Hinge of a toy drone's folding arm: one piece must keep the arm on its post and make it click at both ends of a 126° swing. Datum: the hinge axis and the post's top face, z = 0; x is the arm's direction at mid-swing.

- The post is 13 mm across, with a 10.2 x 4.6 mm hole along x for a plug. It has holes for 1.4 mm screws at (0, ±4.35), and dowels 1.4 across and 1.2 high at (-2.9, -4) and (2.9, 4).
- The arm's web turns 0.1 mm under that face. Four notches in it, 0.65 deep and 0.23 wide at the floor, with 50° flanks, lie at radii 7.7 to 9.5. Two of them, opposite each other, come to the x axis at each end of the swing.
- Room: 20 mm across, 3 mm high with screw heads.
- Holding torque: 60 to 150 N mm.
- Prying moment from a knock: 1,020 N mm.
- 400,000 a year.

Spring and retainer can be one moulding if the material springs well and slides dry, so I choose acetal. The disc is 18.6 mm across and 1.6 thick. Two curved slots free a bow on each side, 1.4 mm wide, 1.0 thick and about 20 long, with a nose in the middle.

When a nose rides out of its notch, its bow is bent by 0.7 mm. A straight beam of that size, fixed at both ends, would push with 5 N; the curve softens it to about 4. Two noses at 8.6 mm radius on 50° flanks give 2 x 4 x 1.19 x 8.6 = 82 N mm, and friction brings it to around 100. Stress is about 50 MPa, high for acetal but brief. At rest the bow is bent only 0.15 mm, which removes play without much creep.

Between the bows the full thickness holds the web down. The dowel holes fit one way up only, so the noses always face the web.

The part in build123d (millimetres):

```python
"""Detent ring. Screwed on the post, it keeps the arm there. The noses on its two bows click into the arm's web at each end of the swing,
with 3.9 N and 50 MPa each, and hold about 100 N mm either way round."""

import math
from build123d import *

PLAY = 0.1  # between mouldings that seat in each other
SMALL_CLEAR = 1.6
PLUG_WAY, PLUG_WAY_CORNER = (10.2, 4.6), 0.8  # through post and detent ring: the arm's plug passes it whole, and the leads twist on the axis
PIVOT_SCREWS, DOWELS, DOWEL_D = [(0, -4.35), (0, 4.35)], [(-2.9, -4), (2.9, 4)], 1.4  # the dowels take the detent ring only with its noses toward the web
DETENT_D, DETENT_HUB_D, DETENT_T = 18.6, 13.8, 1.6
BOW_W, BOW_T, BOW_ARC = 1.4, 1, 136  # of the detent's two springs
NOSE_W, NOSE_RAMP, NOSE_BITE, NOSE_PRELOAD = 0.4, 50, 0.55, 0.15  # the noses are drawn free, and press on both flanks of their notches


def slope(degrees):
    return math.tan(math.radians(degrees))


def bar(profile, x0, x1):
    """A (y, z) outline drawn along from x0 to x1."""
    return Solid.extrude(Face(Wire.make_polygon([(x0, y, z) for y, z in profile])), (x1 - x0, 0, 0))


def sector(r0, r1, z0, z1, arc):
    """Part of a ring, to both sides of +X."""
    return Rot(Z=-arc / 2) * Solid.revolve(Face(Wire.make_polygon([(r0, 0, z0), (r1, 0, z0), (r1, 0, z1), (r0, 0, z1)])), arc, Axis.Z)


def wedge(tip, height, r0, r1):
    """A detent's nose or notch across the +X axis, with its tip on z = 0."""
    flank = height / slope(NOSE_RAMP)
    return bar([(-tip / 2, 0), (tip / 2, 0), (tip / 2 + flank, height), (-tip / 2 - flank, height)], r0, r1)


r, nose = DETENT_D / 2, PLAY + NOSE_BITE + NOSE_PRELOAD
with BuildPart() as detent:
    with BuildSketch():
        Circle(r)
        RectangleRounded(*PLUG_WAY, PLUG_WAY_CORNER, mode=Mode.SUBTRACT)
        with Locations(*PIVOT_SCREWS):
            Circle(SMALL_CLEAR / 2, mode=Mode.SUBTRACT)
        with Locations(*DOWELS):
            Circle((DOWEL_D + PLAY) / 2, mode=Mode.SUBTRACT)
    extrude(amount=DETENT_T)
    with BuildSketch():
        for middle in (0, 180):
            SlotArc(Edge.make_circle((r - BOW_W + DETENT_HUB_D / 2) / 2, start_angle=middle - BOW_ARC / 2, end_angle=middle + BOW_ARC / 2), r - BOW_W - DETENT_HUB_D / 2)
    extrude(amount=DETENT_T, mode=Mode.SUBTRACT)
    with PolarLocations(0, 2):
        add(sector(r - BOW_W - 0.5, r + 1, BOW_T, DETENT_T, BOW_ARC), mode=Mode.SUBTRACT)
        add(Pos(Z=-nose) * wedge(NOSE_W, nose, r - BOW_W + 0.05, r - 0.1))

result = detent.part
```
